- Housing of a surveying telescope. It holds the optics in line and carries them on two trunnions.
- Datum: the crossing of the tilting axis (x) and the sight line (y, eyepiece positive).
- Objective cell: 54 mm spigot, flange seat at y −69.2, O-ring behind the flange.
- Focusing tube: 27 mm spigot from y −14 to 3, with a 31.4 mm collar behind it. Focus ring: 35.5 mm collar, y 45.5 to 50.
- Trunnions: 32 mm flanges at x ±31, 10 mm pilots, four M2.5 screws on R 12.4.
- Rangefinder plates and boards lie at z ±33, above and below the tube. Covers close on foam at z ±31.5.
- At y −37 the laser beam enters the barrel from below, and the echo leaves it above.
- M3 set screws from above and below hold the objective cell at y −56.5 and the focusing tube at y −7.5.
- Fixed uprights stand at x ±34.
- The finished telescope weighs about 1.4 kg and is swung by hand. IP54, −20 to +50 °C.
- 2,000 a year.

Optics in the middle and electronics on both sides suggest a barrel inside an open frame. A 3 mm web in the plane of the two axes ties the barrel to the side walls. The pockets above and below it are alike, so two die halves form them, and a slide from each end cores the light path.

A380 fills thin walls. At the rim they are 2.4 mm at the sides and the rear and 7.4 mm in front, and they thicken inward through 1° of draft outside and 1.5° inside. The body is 64 mm wide at its middle, which leaves 2 mm to each upright.

Casting can't align lenses, so every seat is machined: objective, tube, focus ring and both trunnion faces. The trunnion screws go into blind threads 4 mm deep, so no water follows them in. Seats for O-rings lie round the objective and the trunnion pilots.

Bosses cast in the pockets carry plates and boards at 33 mm. Windows in the web let wires pass from one half to the other. They end at y 3.6 through their whole depth, 2 mm short of the feet of the board posts at y 9. Windows that ran on to y 7 would lie up to 0.6 mm under those feet, where neither die half reaches.

The model, in build123d:

```python
"""Telescope body."""

import functools
import math
from collections import namedtuple
from build123d import *

RING_SEAT = (1.3, 0.8)
PITCH = {1.6: 0.35, 2: 0.4, 2.5: 0.45, 3: 0.5, 4: 0.7, 5: 0.8, 6: 1}  # ISO 261 coarse
STOCK = 0.5  # left on cast faces that are machined
SCOPE_FRONT, SCOPE_REAR, SCOPE_X, SCOPE_END_X, SCOPE_Z = -70, 50, 32, 30, 31.5
HOOD_SCREWS = [(s * 24.5, y) for y in (-65, 44) for s in (1, -1)]
BEZEL_D = 59
CELL_D = 54
CELL_END = -43
TRUNNION_X = 31
TRUNNION_FLANGE_D = 32
TRUNNION_PILOT_D = 10
TRUNNION_BORE = 7
TRUNNION_SCREW_R = 12.4
TUBE_FRONT = -14
TUBE_SEAT = 4
TUBE_SPIGOT_D = 27
TUBE_COLLAR_D = 31.4
TUBE_SCREW_Y = -7.5
TUBE_BOSS_Z = 19
FOCUS_SEAL_D = 34
BEAM_Y = -37
OPTICS_Z = 33
OPTICS_SCREWS = [(-20, -47), (20, -47), (0, -12.5)]
RANGE_Z, RANGE_SCREWS = 33, [(s * 19, y) for y in (9, 32) for s in (1, -1)]
Via = namedtuple("Via", "x y")  # a point on an arc
Holes = namedtuple("Holes", "face places d depth kind pitch sink drilled", defaults=("drill", 0, 0, 0))
BOTTOM = (Align.CENTER, Align.CENTER, Align.MIN)
SUBTRACT = Mode.SUBTRACT


def tan(degrees):
    return math.tan(math.radians(degrees))


def polar(r, angle):
    return r * math.cos(math.radians(angle)), r * math.sin(math.radians(angle))


def circle_of(r, count, start=0):
    return [polar(r, start + 360 * k / count) for k in range(count)]


def level(z, way=1):
    """A horizontal plane that looks up, or down (its y is then -y)."""
    return Plane((0, 0, z), (1, 0, 0), (0, 0, way))


def outline(points, plane=Plane.XY):
    """A face through points: (x, y), (x, y, radius), (x, y, -chamfer), or Via(x, y) on an arc between its neighbours."""
    with BuildSketch(plane) as sketch:
        with BuildLine():
            for before, point, after in zip(points, points[1:] + points[:1], points[2:] + points[:2]):
                if isinstance(point, Via):
                    ThreePointArc(before[:2], tuple(point), after[:2])
                elif not isinstance(before, Via):
                    Line(before[:2], point[:2])
        make_face()
        for x, y, size in (p for p in points if len(p) == 3 and p[2]):
            corner = sketch.vertices().sort_by_distance((x, y, 0))[0]
            fillet(corner, size) if size > 0 else chamfer(corner, -size)
    return sketch.sketch


def symmetric(points):
    """The right half of an outline, followed by its mirror image."""
    return points + [Via(-p.x, p.y) if isinstance(p, Via) else (-p[0], *p[1:]) for p in points[::-1]]


def rectangle(x0, y0, x1, y1, r=0, plane=Plane.XY):
    return outline([(x0, y0, r), (x1, y0, r), (x1, y1, r), (x0, y1, r)], plane)


def turn(points, plane=Plane.XY, mode=Mode.ADD):
    """Revolves a half section (r, z) about the plane's normal."""
    revolve(outline(points, Plane(plane.origin, plane.x_dir, -plane.y_dir)), Axis(plane.origin, plane.z_dir), mode=mode)


def raise_from(plane, sketch, height, taper=0, mode=Mode.ADD):
    """Extrudes a flat sketch along the plane's normal; its walls lean in by the taper."""
    with BuildPart() as prism:
        extrude(sketch, height, dir=(0, 0, 1))
        if taper:
            draft([f for f in prism.faces() if abs(f.normal_at().Z) < 0.5], Plane.XY, taper)
    add(plane.location * prism.part, mode=mode)


def posts(plane, places, d, depth, taper=1.5, mode=Mode.ADD):
    """Round bosses or cores whose tips, d across, lie in the plane, and which widen behind it."""
    with Locations(*(plane.location * Pos(x, y, -depth) for x, y in places)):
        if taper:
            Cone(d / 2 + depth * tan(taper), d / 2, depth, align=BOTTOM, mode=mode)
        else:
            Cylinder(d / 2, depth, align=BOTTOM, mode=mode)


def pitch_of(holes):
    return holes.pitch or PITCH[holes.d]


def pilot_of(holes):
    """Size and full depth of the drill that goes first."""
    if holes.kind == "tap":
        return round(holes.d - pitch_of(holes), 2), holes.drilled or holes.depth + 2.5 * pitch_of(holes)
    return (round(holes.d - 0.2, 1), holes.depth + 0.7 * (holes.kind == "ream")) if holes.kind in ("ream", "bottom") else (holes.d, holes.depth)


def hole_shape(holes):
    (pilot, deep), r, above = pilot_of(holes), holes.d / 2, 2
    mouth = [(holes.sink / 2, above), (holes.sink / 2, 0), (r, r - holes.sink / 2)] if holes.sink else [(r, above)]
    floor = [(0, -deep)] if holes.kind == "seat" else [(pilot / 2, -holes.depth)] * (pilot < holes.d) + [(pilot / 2, -deep)] * (deep > holes.depth) + [(0, -deep - pilot / 2 * tan(20))]
    with BuildPart() as hole:
        turn([(0, above), *mouth, (r, -holes.depth), *floor])
    return hole.part


def drill(*groups):
    for holes in groups:
        with Locations(*(holes.face.location * Pos(*place) for place in holes.places)):
            add(hole_shape(holes), mode=SUBTRACT)


CENTRE = [(0, 0)]


def behind(plane, distance):
    """The plane that looks the other way, so far behind this one."""
    return Plane(plane.origin - plane.z_dir * distance, plane.x_dir, -plane.z_dir)


def flipped(places):
    return [(x, -y) for x, y in places]


TRUNNION_SCREWS = circle_of(TRUNNION_SCREW_R, 4, 45)


def scope_plan(inset, front=SCOPE_FRONT, rear=SCOPE_REAR, end=SCOPE_END_X, middle=SCOPE_X, corner=4):
    r = max(corner - inset, 1.2)
    return outline(symmetric([(end - inset, front + inset, r), Via(middle - inset, (front + rear) / 2), (end - inset, rear - inset, r)]))


SIGHT_LINE = Plane((0, 0, 0), (1, 0, 0), (0, 1, 0))  # z toward the eyepiece, y downward
SCOPE_FLANKS = {side: Plane((0, 0, 0), (0, side, 0), (side, 0, 0)) for side in (1, -1)}
CELL_SEAT, CELL_SCREW_Y, CELL_STEP, FOCUS_SEAT_D = SCOPE_FRONT + 0.8, -56.5, -52, FOCUS_SEAL_D + 1.7
RIM_INSET = SCOPE_Z * tan(1)


@functools.cache
def scope_bore():
    """The cored way of the light."""
    with BuildPart() as bore:
        turn([(0, SCOPE_FRONT - 1), (CELL_D / 2 - 0.9, SCOPE_FRONT - 1), (CELL_D / 2 - 1.3, CELL_STEP), (25.1, CELL_STEP), (24.8, CELL_END + 1), (15, TUBE_FRONT - 10), (TUBE_SPIGOT_D / 2 - 0.5, TUBE_FRONT - 2),
              (TUBE_SPIGOT_D / 2 - 1, TUBE_SEAT - STOCK), (16.4, TUBE_SEAT - STOCK), (17.3, SCOPE_REAR + 1), (0, SCOPE_REAR + 1)], SIGHT_LINE)
    return bore.part


@functools.cache
def scope_casting():
    with BuildPart() as body:
        for way in (1, -1):
            raise_from(level(0, way), scope_plan(0) if way > 0 else scope_plan(0).mirror(Plane.XZ), SCOPE_Z, 1)
        with BuildPart(mode=Mode.PRIVATE) as pocket:  # for the distance meter, above and below the tube
            raise_from(level(SCOPE_Z + 1, -1), scope_plan(RIM_INSET + 2.4, front=SCOPE_FRONT + 5).mirror(Plane.XZ), SCOPE_Z - 0.5, 1.5)
            turn([(0, SCOPE_FRONT), (30.2, SCOPE_FRONT), (30.2, CELL_STEP), (28.2, CELL_STEP + 2), (27.8, CELL_END + 2), (18.5, TUBE_FRONT - 9), (16.5, TUBE_FRONT), (16.5, -1), (19.6, 1.5), (20.3, SCOPE_REAR), (0, SCOPE_REAR)], SIGHT_LINE, SUBTRACT)
            raise_from(level(0), rectangle(-40, SCOPE_FRONT - 5, 40, -33), 15, 3, SUBTRACT)
            for side in (1, -1):
                raise_from(level(0), rectangle(side * 24.5, -15, side * 40, 15, 2), 13.5, 3, SUBTRACT)
            posts(level(SCOPE_Z + 2), HOOD_SCREWS, 6, SCOPE_Z + 2, 1, SUBTRACT)
            for x, y in HOOD_SCREWS:  # webs tie the bosses to the corners
                raise_from(level(0), rectangle(x - math.copysign(2.6, x), y - math.copysign(2.6, y), x + math.copysign(9, x), y + math.copysign(9, y), 2.5), SCOPE_Z + 2, 1, SUBTRACT)
        add([pocket.part, pocket.part.mirror(Plane.XY)], mode=SUBTRACT)
        for way in (1, -1):
            ahead = lambda places: places if way > 0 else flipped(places)
            posts(level(way * SCOPE_Z, way), ahead([(0, CELL_SCREW_Y)]), 6.5, 3, 3)
            posts(level(way * TUBE_BOSS_Z, way), ahead([(0, TUBE_SCREW_Y)]), 6.5, 4, 3)
            posts(level(way * OPTICS_Z, way), ahead(OPTICS_SCREWS[:2]), 5.5, 19.5, 1.5)
            posts(level(way * OPTICS_Z, way), ahead(OPTICS_SCREWS[2:]), 5.5, 20, 2)
            posts(level(way * RANGE_Z, way), ahead(RANGE_SCREWS[2:]), 5, RANGE_Z - 1, 1.5)
            posts(level(way * RANGE_Z, way), ahead(RANGE_SCREWS[:2]), 5, RANGE_Z - 1, 1.5)
        for side in (1, -1):  # wires pass here; the two die halves meet in each window, clear of the board posts
            for way in (1, -1):
                raise_from(level(-2 * way, way), rectangle(side * 19.8, -7 * way, side * 24.4, 3.6 * way, 1.5), 4, 3, SUBTRACT)
        add(scope_bore(), mode=SUBTRACT)
    return body.part


SCOPE_HOLES = [
    Holes(behind(SIGHT_LINE, -CELL_SEAT), CENTRE, BEZEL_D + 1, 0, "seat"),
    Holes(behind(SIGHT_LINE, -CELL_SEAT), CENTRE, CELL_D, CELL_STEP - 0.5 - CELL_SEAT, "seat"),
    Holes(behind(SIGHT_LINE, -CELL_SEAT), CENTRE, CELL_D + 2 * RING_SEAT[0], RING_SEAT[1], "seat"),
    Holes(SIGHT_LINE.offset(TUBE_SEAT - 1), CENTRE, TUBE_COLLAR_D + 1, 0, "seat"),
    Holes(SIGHT_LINE.offset(TUBE_SEAT - 1), CENTRE, TUBE_SPIGOT_D, TUBE_SEAT - TUBE_FRONT, "seat"),
    Holes(SIGHT_LINE.offset(SCOPE_REAR), CENTRE, FOCUS_SEAT_D, 5, "seat", sink=FOCUS_SEAT_D + 0.8),
    *(Holes(SCOPE_FLANKS[s].offset(TRUNNION_X), CENTRE, TRUNNION_FLANGE_D + 1, 0, "seat") for s in (1, -1)),
    *(Holes(SCOPE_FLANKS[s].offset(TRUNNION_X), CENTRE, TRUNNION_PILOT_D + 2 * RING_SEAT[0], RING_SEAT[1], "seat") for s in (1, -1)),
    *(Holes(SCOPE_FLANKS[s].offset(TRUNNION_X), CENTRE, TRUNNION_PILOT_D, 4, "seat") for s in (1, -1)),
    *(Holes(SCOPE_FLANKS[s].offset(TRUNNION_X), CENTRE, TRUNNION_BORE, 7) for s in (1, -1)),
    *(Holes(SCOPE_FLANKS[s].offset(TRUNNION_X), TRUNNION_SCREWS, 2.5, 4, "tap") for s in (1, -1)),  # blind, so that no water passes
    *(Holes(level(w * SCOPE_Z, w), [(x, w * y) for x, y in HOOD_SCREWS], 2.5, 6.5, "tap") for w in (1, -1)),
    *(Holes(level(w * OPTICS_Z, w), [(x, w * y) for x, y in OPTICS_SCREWS + RANGE_SCREWS], 2, 5.8, "tap") for w in (1, -1)),
    *(Holes(level(w * SCOPE_Z, w), [(0, w * CELL_SCREW_Y)], 3, 7, "tap") for w in (1, -1)),
    *(Holes(level(w * TUBE_BOSS_Z, w), [(0, w * TUBE_SCREW_Y)], 3, 7, "tap") for w in (1, -1)),
    *(Holes(level(w * 28, w), [(0, w * BEAM_Y)], 6, 8) for w in (1, -1)),
]

with BuildPart() as body:
    add(scope_casting())
    drill(*SCOPE_HOLES)

result = body.part
```
